A robot gripper's two fingers swing on pivots, so their ends change angle as they open. Each needs an end piece that stays square on the work.
- The finger's end is 22 mm thick. A 5 mm pin crosses it 16 mm from its end and 9 mm above its inner edge.
- The piece must swivel at least 10° each way and stay where it was left. A disc spring on the pin does this with 660 N. It is sunk 0.4 mm into the finger's side and stands 0.4 mm proud of it.
- Two rubber pads, 8 x 30 x 2, are glued to the gripping face.
- Flat parts and round bars, up to 5 kg; bars must centre themselves.
- Grip force 280 N, side pull about 195 N in a brake stop.
- Two per gripper, 2,000 a year.

To swivel on a pin and still press evenly, the tip straddles the finger like a fork. It is milled from a 6061-T6 block: outline and pivot hole first, then the back, then the gap.

The gap is 22.4 mm wide, the finger plus the spring's 0.4, and leaves two cheeks of 3.8 mm. Its floor lies 12.5 mm from the pin. At 11.5° of swivel the finger's front corner comes down to 12.0, so it still clears. The other way is tighter: the finger's inner edge runs straight on behind the tip, and at the floor's rear end it comes to 12.44. It clears by 0.5 at the 10° asked for, by only 0.06 at 11.5°, and touches at 11.7°. The hole is 5.03 mm, free on the pin.

The gripping face is 32 by 30 mm. A 120° vee, 16 mm wide and 4 deep, runs across the middle, so that bars settle between the pads' edges and centre there. It leaves 8 mm on either side, just the pads' width. Bars must be at least 20 mm thick: the fingers stop with 8 mm between the pads, where a bar of 18 mm only just touches the pads' edges and isn't gripped, and a thinner one lies loose in the vees, so this tip must not carry them there. A bar of 20 mm meets the edges at 12 mm between the pads and, where the rubber gives way, the vees' flanks at 10, so it gets the full grip. Under the vee 3.5 mm of metal remains. The grip loads the pin holes little: 280 N on two cheeks is about 7 MPa. The spring asks more: its 660 N, 12.5 mm above the gap's floor, bend each cheek's foot, 32 by 3.8 mm, with about 107 MPa. 6061-T6 yields at 240, so the cheeks hold.

CAD program (CadQuery, mm):

```python
"""Finger tip. Swivels against a friction spring, so that its two pads lie square on the work at every opening; the vee between them centres rods.
In a brake stop a bar of 5 kg tips it with 2.2 N m; the pads' edges hold 2.3, and the spring 1.5 more."""

import math
import cadquery as cq


def polar(radius, angle, centre=(0, 0)):
    return centre[0] + radius * math.cos(math.radians(angle)), centre[1] + radius * math.sin(math.radians(angle))


def heading(a, b):
    return math.degrees(math.atan2(b[1] - a[1], b[0] - a[0]))


ORIGIN = (0, 0)
FINGER_THICK = 22
TIP_LENGTH = 32
TIP_HEIGHT = 30
TIP_BACK = -12.5
TIP_JAW = -20
TIP_VEE = 16
TIP_PLAY = 0.4
EYE_RADIUS = 7


half, gap, apex, root = TIP_LENGTH / 2, (FINGER_THICK + TIP_PLAY) / 2, (0, TIP_JAW + TIP_VEE / 2 * math.tan(math.radians(30))), 4.2

# The flanks run from the back corners tangent to the round eye.
shoulder = (-half, TIP_BACK)
tangent_x, tangent_y = polar(
    EYE_RADIUS, heading(ORIGIN, shoulder) - math.degrees(math.acos(EYE_RADIUS / math.dist(ORIGIN, shoulder)))
)

vee = (
    cq.Workplane("XY")
    .polyline([apex, polar(20, -150, apex), polar(20, -30, apex)])
    .close()
    .extrude(TIP_HEIGHT, both=True)
    .edges("|Z and >Y")
    .fillet(root)
)

tip = (
    cq.Workplane("XY")
    .moveTo(tangent_x, tangent_y)
    .lineTo(-half, TIP_BACK)
    .lineTo(-half, TIP_JAW)
    .lineTo(half, TIP_JAW)
    .lineTo(half, TIP_BACK)
    .lineTo(-tangent_x, tangent_y)
    .threePointArc((0, EYE_RADIUS), (tangent_x, tangent_y))
    .close()
    .extrude(TIP_HEIGHT / 2, both=True)
    .cut(vee)
    .cut(cq.Workplane("XY").box(2 * TIP_LENGTH, -2 * TIP_BACK, 2 * gap))
    .faces(">Z")
    .workplane(origin=(0, 0, 0))
    .hole(5.03)
)

result = tip
```
